The nose of a floor scrubber's hood is held shut by a quarter-turn latch, and we need the piece on its spindle that grips the machine's base. The spindle ends in an 8 mm square with an M6 thread; a fixed 8 mm pin, nearly parallel to it, has its centre 24.4 mm straight below. Pulling on the hood puts 300 N on the pin, and this must not turn the latch. A 6 x 4 mm magnet has to arrive in front of a switch 28 mm below the spindle and 25 mm toward the machine's left only when the latch is fully turned. Seen from in front of the nose, the latch shuts anticlockwise. It's damp there, and 300 are needed a year.

The pull must not turn the latch, so the gripping edge is an arc about the spindle: the pin's force then runs straight through the axis. Its inner radius is 29 mm, which leaves 0.6 mm under the pin when shut.

The hook is flat, laser-cut from 4 mm stainless 304, and needs no bending. The claw is 12 mm wide and joins the hub by a 16 mm arm to one side, clear of the pin. There the 300 N act about 27 mm off the line of pull: 8 N m on a 12 x 4 section is roughly 85 MPa, against 205 at yield.

The leading end runs on straight for 14 mm. It starts nearly 3 mm further out, so it catches the pin with the hood not quite down and draws it shut. The magnet sits in a 6.1 mm hole in that tip, which reaches the switch only at the end of the quarter turn. The square hole is 8.1 mm.

The model, in build123d:

```python
"""Latch hook, as it lies when shut. The origin is on the spindle's axis, at the hook's inner face; x points up, y to the machine's right, z out of the nose."""

from build123d import *

LATCH_SQUARE = 8
HOOK_R = (29, 41)
HOOK_T = 4
HOOK_ARC = (120, 80)
HOOK_RAMP = 14
MAGNET_SEAT = 6.1
X, Y, Z = Vector(1, 0, 0), Vector(0, 1, 0), Vector(0, 0, 1)
ON_BASE = (Align.CENTER, Align.CENTER, Align.MIN)


def at(point, axis=Z, x=None):
    """A place whose z points along axis."""
    axis = Vector(axis).normalized()
    x = Vector(x) if x is not None else (Y if abs(axis.X) > 0.9 else X)
    return Plane(Vector(point), x - axis * x.dot(axis), axis).location


def outline(points, radius=0):
    """A polygon with rounded corners; a point's third number is its own radius."""
    with BuildSketch() as sketch:
        flat = [p[:2] for p in points]
        turn = sum(a[0] * b[1] - a[1] * b[0] for a, b in zip(flat, flat[1:] + flat[:1]))
        Polygon(*(flat if turn > 0 else flat[::-1]), align=None)
        for p in points:
            if r := p[2] if len(p) > 2 else radius:
                fillet(sketch.vertices().sort_by_distance((p[0], p[1], 0))[0], r)
    return sketch.sketch


def oblong(u0, u1, v0, v1, radius=0):
    return outline([(u0, v0), (u1, v0), (u1, v1), (u0, v1)], radius)


def rods(points, axis, d, length, mode=Mode.ADD):
    with Locations(*[at(p, axis) for p in points]):
        Cylinder(d / 2, length, align=ON_BASE, mode=mode)


def holes(points, axis, d, depth):
    rods(points, axis, d, depth, Mode.SUBTRACT)


HOOK_TIP = Rot(0, 0, sum(HOOK_ARC)) * Pos(sum(HOOK_R) / 2, HOOK_RAMP)

inner, outer = HOOK_R
with BuildPart() as part:  # the pin lies straight under the axis, so that a pull doesn't turn the hook
    with BuildSketch():
        Circle(12)
        with BuildLine(mode=Mode.PRIVATE) as claw:
            arc = CenterArc((0, 0), (inner + outer) / 2, *HOOK_ARC)
            Line(arc @ 1, HOOK_TIP.position)  # a ramp that draws the hood down
        SlotArc(claw.wire(), outer - inner)
        add(Rot(0, 0, 130) * oblong(0, (inner + outer) / 2, -8, 8))
        Rectangle(LATCH_SQUARE + 0.1, LATCH_SQUARE + 0.1, mode=Mode.SUBTRACT)
    extrude(amount=HOOK_T)
    holes([HOOK_TIP.position], Z, MAGNET_SEAT, HOOK_T)

result = part.part
```
